Two small servo motors lie in a room inside a robot's forearm, and this part closes the room's top window against grinding dust while passing their common cable. With one rear corner screw as datum (x forward, y across), the deck has M4 threads at x = 0, 50 and 108 in two rows, y = 0 and 82; the window runs from 8 to 100 in x and from 7 to 75 in y, the forearm's cheeks rise at y = −14 and 93, and a foam gasket 3 mm thick lies between, to be pressed to 2 mm. The 10 mm cable comes through at (28, 63) in a rubber grommet made for an 18 mm hole in 1.5 mm sheet; 2,000 are needed a year.

The grommet's groove settles the thickness: 1.5 mm sheet. I use DC01, laser-cut flat and painted. With no bends or formed rim, it needs no tool, and the soft gasket makes up for small errors of flatness.

The plate is 122 by 96 mm with 6 mm corner radii. It reaches 7 mm outside the screw rows, and so clears the cheeks by 7 mm on one side and 4 mm on the other. Round the window it covers at least 14 mm of deck, room for the gasket and its screws.

All six threads are used, through 4.5 mm holes. The middle pair keeps the long sides from bowing up between the corners, where the foam pushes back. One 18 mm hole at (28, 63) takes the grommet, whose rubber keeps the cable off the cut edge.

The model, in build123d:

```python
"""Motor cover. The rear corner screw that serves as datum stands at x = 254, y = -31 here; the underside is z = 0."""

from dataclasses import dataclass
from math import acos, atan2, cos, degrees, dist, radians, sin
from build123d import *

CLEAR = {3: 3.4, 4: 4.5, 5: 5.5, 6: 6.6, 8: 9, 10: 11, 16: 18}
CENTRE = [(0, 0)]
CUT = Mode.SUBTRACT


def polar(r, angle, centre=(0, 0)):
    return centre[0] + r * cos(radians(angle)), centre[1] + r * sin(radians(angle))


def grid(us, vs):
    return [(u, v) for u in us for v in vs]


def point(side, at, level):
    """A place given on the two other axes, (y, z), (x, z) or (x, y), at a level along the axis that side names."""
    k = "XYZ".index(side[-1])
    return Vector(*at[:k], level, *at[k:2])


def facing(side, at=(0, 0), level=0):
    """The plane at that place whose z looks toward side."""
    return Plane(point(side, at, level), x_dir=point(side, (1, 0), 0), z_dir=point(side, (0, 0), -1 if "-" in side else 1))


def oblong(u0, u1, v0, v1, r):
    return [(u0 + r, v0 + r, r), (u1 - r, v0 + r, r), (u1 - r, v1 - r, r), (u0 + r, v1 - r, r)]


def arcs(circles):
    """Start, middle and end of each circle's arc, where straight lines touch its neighbours."""
    normals = [degrees(atan2(b[1] - a[1], b[0] - a[0]) - acos((a[2] - b[2]) / dist(a[:2], b[:2]))) for a, b in zip(circles, circles[1:] + circles[:1])]
    for (u, v, r), first, last in zip(circles, normals[-1:] + normals[:-1], normals):
        sweep = (last - first) % 360 if r > 0 else -((first - last) % 360)
        yield [polar(r, first + sweep * share, (u, v)) for share in (0, 0.5, 1)]


def sketch(side, circles, level):
    """The face inside an outline, looking toward side."""
    plane = facing(side, circles[0][:2], level)
    if len(circles) == 1:
        return Face(Wire.make_circle(circles[0][2], plane))
    spans = [[point(side, p, level) for p in arc] for arc in arcs(circles)]
    face = Face(Wire([edge for a, b in zip(spans, spans[1:] + spans[:1]) for edge in (Edge.make_three_point_arc(*a), Edge.make_line(a[2], b[0]))]))
    return face if face.normal_at().dot(plane.z_dir) > 0 else -face


def pad(side, circles, start, end, edge=0, draft=0, mode=Mode.ADD):
    """Extrudes an outline along an axis, with draft, and rounds its far edge."""
    side = "+-"[end < start] + side[-1]
    with BuildPart() as feature:
        extrude(sketch(side, circles, start), abs(end - start), dir=facing(side).z_dir)
        if draft:
            walls = [face for face in feature.faces() if abs(face.normal_at().dot(facing(side).z_dir)) < 0.5]
            add(feature.solid().draft(walls, facing(side, level=start), draft), mode=Mode.REPLACE)
        if edge:
            fillet(feature.faces().sort_by(Axis((0, 0, 0), facing(side).z_dir))[-1].edges(), edge)
    add(feature.part, mode=mode)


def rod(d, start, end, side="Z", at=CENTRE, mode=Mode.ADD):
    add([Solid.make_cylinder(d / 2, abs(end - start), facing(side[-1], p, min(start, end))) for p in at], mode=mode)


@dataclass
class Sheet:
    """A sheet piece: its flat, and bends (from, to, angle) that fold what lies to the right of their line."""

    thickness: float
    outline: list
    holes: list
    bends: tuple = ()
    taps: tuple = ()  # (size, places)
    k = 0.38

    def allowance(self, angle):
        return radians(abs(angle)) * self.thickness * (1 + self.k)


def holes(d, places):
    return [[(*at, d / 2)] for at in places]


DECK_SCREWS = grid((254, 304, 362), (-31, 51))
DECK_GROMMET = (282, 32)
MOTOR_COVER = Sheet(1.5, oblong(247, 369, -38, 58, 6), [*holes(CLEAR[4], DECK_SCREWS), *holes(18, [DECK_GROMMET])])
sheet = MOTOR_COVER

t = sheet.thickness
with BuildPart() as piece:
    pad("Z", sheet.outline, 0, t)
    for outline in sheet.holes:
        pad("Z", outline, 0, t, mode=CUT)
    for size, places in sheet.taps:
        rod(size, 0, t, at=places, mode=CUT)
    for a, b, angle in sheet.bends:
        along, zone = (Vector(*b) - Vector(*a)).normalized(), sheet.allowance(angle)
        out = along.cross(Vector(0, 0, 1))
        start = Vector(*a) - out * zone / 2
        beyond = Solid.make_box(400, dist(a, b), t, Plane(start, x_dir=out))
        root = (piece.part & beyond).faces().sort_by(Axis(start, out))[0]
        flange = piece.part & beyond.translate(out * zone)
        hinge = Axis(start + Vector(0, 0, 2 * t if angle > 0 else -t), along * (-1 if angle > 0 else 1))
        add(beyond, mode=CUT)
        revolve(root, hinge, abs(angle))
        add(flange.translate(out * -zone).rotate(hinge, abs(angle)))

result = piece.part
```
